- Keeps the torque arm of a conveyor's gearmotor at its distance from the drive's base plate.
- Datum: the plate's front face, with a 22 mm hole for an M20 bolt.
- The steel sleeve in the arm's rubber bush begins 34 mm in front of the plate. It is 28 mm outside, 20.2 mm inside and 25 mm long.
- The bolt runs through plate, spacer and sleeve and clamps them together.
- The rubber around the sleeve, and the arm's eye, begin 2 mm further out and must stay free to move.
- Load: at starting, 245 N m and about 33 N m from the gearmotor's own weight, on an arm of 200 mm, give 1.4 kN, square to the bolt, at the sleeve's middle.
- The gearmotor is taken off now and then with hand tools.
- Indoors, dry. One per conveyor, 200 a year.

Clamped between plate and sleeve, the spacer turns a long bolt into a stiff post. The arm's force acts 34 + 12.5 = 46.5 mm from the plate, so it bends the post with 65 N m. A tube of 32 mm with a 5 mm wall has 2500 mm³, which makes 26 MPa. Over its 424 mm² of end face, about 11 kN of clamping keeps the joint from opening, and an M20 bolt gives that easily. Its usual full torque is too much, though: an 8.8 bolt then pulls with about 125 kN, which makes 295 MPa in the spacer, where S235 yields at 235 MPa, and still more in the thinner sleeve. So the bolt is tightened to 150 N m only. That gives about 150 / (0.2 × 0.02) = 37,500 N, or 88 MPa in the spacer, 127 MPa in the sleeve and 159 MPa on the 236 mm² where the two meet. The nylon collar of a new lock nut can take some 50 N m of the torque, which leaves 100 / (0.2 × 0.02) = 25,000 N, still twice the 11 kN needed.

The 22 mm bore clears the bolt by 1 mm all round. The outside reaches past the sleeve's 28 mm, so four fifths of the sleeve's end takes the clamping force, all but the rim that lies within the 22 mm bore. The rubber begins 2 mm beyond the spacer's end, so it stays free.

Only the 34 mm length has to be made. The part is sawn from S235 tube, tumbled to take off the burrs, and zinc plated. Zinc is thin and hard enough to stay put under the clamped faces, where thick paint would creep.

The model, in CadQuery:

```python
"""Arm spacer."""

import cadquery as cq

PLATE_T = 12
REDUCER_X = 824
BOX_FACE = 57
EYE_W = 21
SLEEVE_L = 25
BRACKET_IN = 686
PLATE_IN = BRACKET_IN + PLATE_T
PLATE_OUT = PLATE_IN + PLATE_T
SPACER_D, SPACER_WALL, SPACER_L = 32, 5, REDUCER_X - BOX_FACE - (EYE_W + SLEEVE_L) / 2 - PLATE_OUT
outside = SPACER_D
bore = SPACER_D - 2 * SPACER_WALL
height = SPACER_L

result = cq.Workplane("XY").circle(outside / 2).circle(bore / 2).extrude(height)
```
